This is the bottom of a small indoor robot's welded core; we need 60 a year. Datum: its centre, x along travel.

- Four 8 mm steel walls stand on it. Two run along x, outer faces at y = ±176; two along y, outer faces at x = ±184. Each has two tongues, 40 mm long and 8 mm deep, at x = ±110 or y = ±100.
- A charging block, 108 x 70 mm, hangs through it at x = -102. Its lips rest on top, held by M5 screws at x = -162.5 and -41.5, y = ±23.
- Two servo drives: M4 at x = -159 and -49, y = ±90.
- Two cable holders: M4 at x = -39, y = ±61 and ±119.
- An 18 kg battery sits in a welded cradle centred at x = 104.

Screws come from above and reach 6 to 7 mm in. The underside runs 26 mm over the floor, so no tongue or screw may stick out below.

The plate has to locate four walls for welding and take every screw from above with a clean underside. I make it from 8 mm S235, laser-cut; the thread holes are drilled, 3.3 mm for M4 and 4.2 mm for M5, and tapped, because a laser doesn't cut such small holes cleanly in 8 mm steel. Eight millimetres hold the longest screw's 7 mm, so no nut or tip shows below, and the walls' 8 mm tongues end flush.

The outline is 368 x 352 mm, level with the walls' outer faces. Each tongue gets a slot 0.2 mm larger than itself, which sets its wall lengthwise and stops it inward. All the slots break out at the plate's edge, because the walls' outer faces lie on it, so they don't stop a wall outward: clamps across each pair hold the walls in, and a square sets them upright, until they are tacked.

The charging block's window is 109 x 71 mm, which leaves 0.5 mm all round; the lips cover that gap at both ends. Four M5 and eight M4 threads go straight into the plate. The battery's 180 N is a small load for it. The plate is powder coated with the frame after welding.

The part in build123d (millimetres):

```python
"""Floor plate."""

from build123d import *

SIDES = (-1, 1)
FLOOR_Z, FLOOR_T, FRAME_X, FRAME_Y = 26, 8, 184, 176
FLOOR_TOP = FLOOR_Z + FLOOR_T
WEB_T = 8
BULKHEAD_T = 8
TAB_L = 40
TAB_PLAY = 0.2
WEB_TAB_X = 110
BULKHEAD_TAB_Y = 100
CONTACT_X = -102
CONTACT_L = 108
CONTACT_W = 70
CONTACT_LIP = 13
SERVO_X, SERVO_Y, SERVO_SIZE = -104, 90, (96, 64, 50)
EAR = 7
COMB_LEG = 16
COMB_HOLE_X = 16
SERVO_COMB_X = -55
SERVO_COMB_GAP = 21
ON, UNDER = (Align.CENTER, Align.CENTER, Align.MIN), (Align.CENTER, Align.CENTER, Align.MAX)


def four(x, y):
    return [(-x, -y), (x, -y), (x, y), (-x, y)]


def facing(point, way):
    """The place of a screw or hole at point, whose mouth looks along way."""
    return Location(Plane(origin=point, z_dir=way))


def at_height(points, z, way=1):
    return [facing((x, y, z), (0, 0, way)) for x, y in points]


def window(x0, x1, y0, y1, radius, plane=Plane.XY):
    with BuildSketch(plane) as sketch:
        with Locations(((x0 + x1) / 2, (y0 + y1) / 2)):
            RectangleRounded(abs(x1 - x0), abs(y1 - y0), radius)
    return sketch.sketch


def block(x0, x1, y0, y1, z0, z1, mode=Mode.ADD):
    with Locations(((x0 + x1) / 2, (y0 + y1) / 2, (z0 + z1) / 2)):
        Box(abs(x1 - x0), abs(y1 - y0), abs(z1 - z0), mode=mode)


def tab(x, y, length, width, z0, z1, mode=Mode.ADD):
    """A plate's tongue; subtracted, its slot, which has play all round."""
    play = TAB_PLAY * (mode == Mode.SUBTRACT)
    block(x - (length + play) / 2, x + (length + play) / 2, y - (width + play) / 2, y + (width + play) / 2, z0, z1, mode)


def bore(d, depth, places):
    with Locations(*places):
        Cylinder(d / 2, depth, align=UNDER, mode=Mode.SUBTRACT)


def ears(size):
    """The two fixing holes of a bought unit of that case size."""
    return [(side * (size[0] / 2 + EAR), 0) for side in SIDES]


def comb_holes(gap):
    return [(COMB_HOLE_X, side * (gap + COMB_LEG / 2)) for side in SIDES]


def spots(place, points):
    """Where points of a piece lie in plan, once it is at that place."""
    return [tuple((place * Pos(x, y)).position)[:2] for x, y in points]


CONTACT_HOLES = [(x, y) for x, y in four(CONTACT_L / 2 + CONTACT_LIP / 2, CONTACT_W / 2 - 12)]
SERVO_PLACES = [Pos(SERVO_X, side * SERVO_Y, FLOOR_TOP) for side in SIDES]
SERVO_COMBS = [Pos(SERVO_COMB_X, side * SERVO_Y, FLOOR_TOP) for side in SIDES]
SERVO_COMB_SCREWS = [spot for place in SERVO_COMBS for spot in spots(place, comb_holes(SERVO_COMB_GAP))]

with BuildPart() as part:
    Box(2 * FRAME_X, 2 * FRAME_Y, FLOOR_T, align=ON)
    extrude(window(CONTACT_X - CONTACT_L / 2 - 0.5, CONTACT_X + CONTACT_L / 2 + 0.5, -CONTACT_W / 2 - 0.5, CONTACT_W / 2 + 0.5, 5), FLOOR_T, mode=Mode.SUBTRACT)
    for x, y in four(WEB_TAB_X, FRAME_Y - WEB_T / 2):
        tab(x, y, TAB_L, WEB_T, 0, FLOOR_T, Mode.SUBTRACT)
    for x, y in four(FRAME_X - BULKHEAD_T / 2, BULKHEAD_TAB_Y):
        tab(x, y, BULKHEAD_T, TAB_L, 0, FLOOR_T, Mode.SUBTRACT)
    bore(5, FLOOR_T, at_height(spots(Pos(CONTACT_X, 0), CONTACT_HOLES), FLOOR_T))
    bore(4, FLOOR_T, at_height([spot for place in SERVO_PLACES for spot in spots(place, ears(SERVO_SIZE))] + SERVO_COMB_SCREWS, FLOOR_T))

result = part.part
```
